For the debris basket of a pool cleaning robot we need a lid that water can leave through and that opens by hand. Datum is the middle of the basket's flat rim, 248 x 104 mm, x across and y to the rear. Each end wall has a barb 14 mm wide, whose tip is at x ±127.3 and whose underside is 18 mm below the rim. On the front wall, at x ±54, two tongues 12 mm wide reach out to y -55; their undersides slope from 3 to 3.5 mm below the rim. A handle with posts 10.4 mm across stands on the lid at x ±54, y 8, and takes 3.5 mm screws from below. One mesh, 236 x 94 mm, is fused to the underside. Over the rear edge, feet of the robot's cover end 2.8 mm above the rim. A clogged mesh pushes the lid up with 53 N. Chlorinated water; 20,000 a year.

The catches must bend each time the basket is emptied, so the lid is moulded in PP. Each clip is 1.9 mm thick and bends 2 mm over about 12 mm: 3 x 1.9 x 2 / (2 x 12.2²) = 3.8% strain, which would be too much for a stiffer plastic such as ABS. The clip's foot flares outward for a finger.

The plate is 2.2 mm thick and stays 0.6 mm under the feet above it, which stop the rear edge if the flow lifts it. In front, two slots in the skirt hook over the tongues. The long edges are thus held too, and not only the ends.

Eight windows open about 14,000 mm². The bars between them leave solid ground for the handle's posts, which stand on raised pads. The skirt is 6 mm deep, and a short lip inside each end keeps the basket's wall against it.

CAD program (CadQuery, mm):

```python
"""Basket lid. About the middle of the basket's rim."""

import math
import cadquery as cq

DRAFT = 1
DEEP_DRAFT = 0.55
SHUT_OFF = 4  # the lean of faces on which the halves of a mould shut
MEDIUM = (2.8, 3.8, 8)
BASKET_H = 181
BASKET_RAKE = 25.5
BASKET_HALF = 119
BASKET_WALL = 2
SIDE_FLARE = 1.7
BASKET_LID_HALF = 126.5
BASKET_LID_L = 109
BASKET_LID_Y = 45.4
BASKET_SKIRT = 6
HANDLE_X = 54
HANDLE_Y = 8
BARB_HALF = 7
BARB_DROP = 18
CLIP_HALF = 12
CLIP_FOOT = 31
TONGUE_HALF = 6
TONGUE_DROP = 3
TONGUE_RAKE = 15
WINDOW_XS, LID_WINDOW_YS = ((3, 47), (61, 115)), ((-47, -1), (17, 44))


def slope(angle):
    return math.tan(math.radians(angle))


def pair(part):
    """The part and its mirror image on the other side."""
    return part.union(part.mirror("YZ"))


def peg(at, d, length, draft=DRAFT):
    """A round pin, d across where it starts, that narrows on its way up."""
    return cq.Workplane(obj=cq.Solid.makeCone(d / 2, d / 2 - length * slope(draft), length, cq.Vector(*at)))


def frame(x0, x1, y0, y1, z, r=0):
    """A rectangle at height z, with corners of radius r."""
    sketch = cq.Sketch().rect(x1 - x0, y1 - y0)
    if r:
        sketch = sketch.vertices().fillet(r)
    return sketch.moved(cq.Location(cq.Vector((x0 + x1) / 2, (y0 + y1) / 2, z)))


def block(x0, x1, y0, y1, z0, z1, r=0, draft=DRAFT):
    """A box that has the given plan at z0, and narrows toward z1; a negative draft widens it."""
    k = abs(z1 - z0) * slope(draft)
    return (
        cq.Workplane("XY")
        .placeSketch(
            frame(x0, x1, y0, y1, z0, r),
            frame(x0 + k, x1 - k, y0 + k, y1 - k, z1, r and max(r - k, 0.2)),
        )
        .loft(ruled=True)
    )


def between(*polygons):
    """A solid with flat faces through polygons of as many corners."""
    wires = [cq.Wire.makePolygon([cq.Vector(*p) for p in polygon], close=True) for polygon in polygons]
    return cq.Workplane(obj=cq.Solid.makeLoft(wires, True))


def clip_section():
    """Corners (x, z) of the basket lid's right clip: down its inside from the skirt, and up its outside."""
    inner, knee = BASKET_LID_HALF - 1.3, -BARB_DROP - 5
    return [
        (inner, -BASKET_SKIRT),
        (inner + 0.2, knee),
        (inner + 3.3, -CLIP_FOOT),
        (inner + 5.2, -CLIP_FOOT),
        (inner + 2.1, knee + 0.3),
        (inner + 1.9, -BASKET_SKIRT),
    ]


def tongue_slot(reach):
    """The right slot in the front skirt of the basket's lid, from just inside the skirt to so far outside it."""
    polygons = []
    for out in (-0.5, reach):
        w = TONGUE_HALF + 0.8 + out * slope(SHUT_OFF)
        sill = -TONGUE_DROP - 0.2 - out * slope(TONGUE_RAKE)
        polygons.append([(-w, -out, 0), (w, -out, 0), (w, -out, sill), (-w, -out, sill)])
    return between(*polygons).translate((HANDLE_X, 1.3 - BASKET_LID_L / 2, 0))


def wall(y):
    """How far out the lip may reach at y along the basket's raked rim."""
    z = BASKET_H - BASKET_LID_Y * slope(BASKET_RAKE) - y * math.sin(math.radians(BASKET_RAKE))
    return BASKET_HALF + z * slope(SIDE_FLARE) - BASKET_WALL - 0.25


half, length, top, skirt = BASKET_LID_HALF, BASKET_LID_L / 2, BASKET_WALL + 0.2, -BASKET_SKIRT
lid = block(-half - 0.6, half + 0.6, -length - 0.6, length + 0.6, skirt, top, 12)
lid = lid.faces(">Z").edges().fillet(1.8)
lid = lid.cut(block(-half + 1.3, half - 1.3, -length + 1.3, length - 1.3, skirt, 0, 10.2))
lid = lid.cut(pair(tongue_slot(3)))

# At each end a clip with a window, flared for a finger, and a lip inside the rim that keeps the wall in it
bar = -BARB_DROP - 0.2
clip = (
    cq.Workplane("XZ")
    .polyline(clip_section())
    .close()
    .extrude(CLIP_HALF, both=True)
    .intersect(block(0, half + 10, -CLIP_HALF, CLIP_HALF, skirt, -CLIP_FOOT, draft=DEEP_DRAFT))
    .cut(block(half - 3, half + 3, -BARB_HALF - 0.6, BARB_HALF + 0.6, bar, bar + 8, draft=0))
)
lid = lid.union(pair(clip))
lip = between(
    *(
        [
            (wall(y) - u, y - math.copysign(k, y), z)
            for y, u in ((-20, k), (20, k), (20, 1.8 - k / 2), (-20, 1.8 - k / 2))
        ]
        for z, k in ((0, 0), (-5, 0.5))
    )
)
lid = lid.union(pair(lip))

lid = lid.union(pair(peg((HANDLE_X, HANDLE_Y, top - 1), 16, 2, 10)))
lid = lid.union(pair(peg((half - 19, HANDLE_Y, top - 1), 6.5, 2.2, 5)))

# the mark of the gate
ring = (
    cq.Workplane("XZ", origin=(0, HANDLE_Y, 0))
    .polyline([(3.6, top - 1), (4.8, top - 1), (4.7, top + 0.5), (3.7, top + 0.5)])
    .close()
    .revolve(360, (0, 0, 0), (0, 1, 0))
)
lid = lid.union(ring).union(peg((0, HANDLE_Y, top - 1), 3.6, 2.2))

for x0, x1 in WINDOW_XS:
    for y0, y1 in LID_WINDOW_YS:
        lid = lid.cut(pair(block(x0 + 0.6, x1 - 0.6, y0 + 0.6, y1 - 0.6, -1, top + 1, 2, -20)))

lid = lid.cut(
    cq.Workplane("XY", origin=(0, HANDLE_Y, -1))
    .pushPoints([(-HANDLE_X, 0), (HANDLE_X, 0)])
    .circle(MEDIUM[1] / 2)
    .extrude(6)
)

result = lid
```
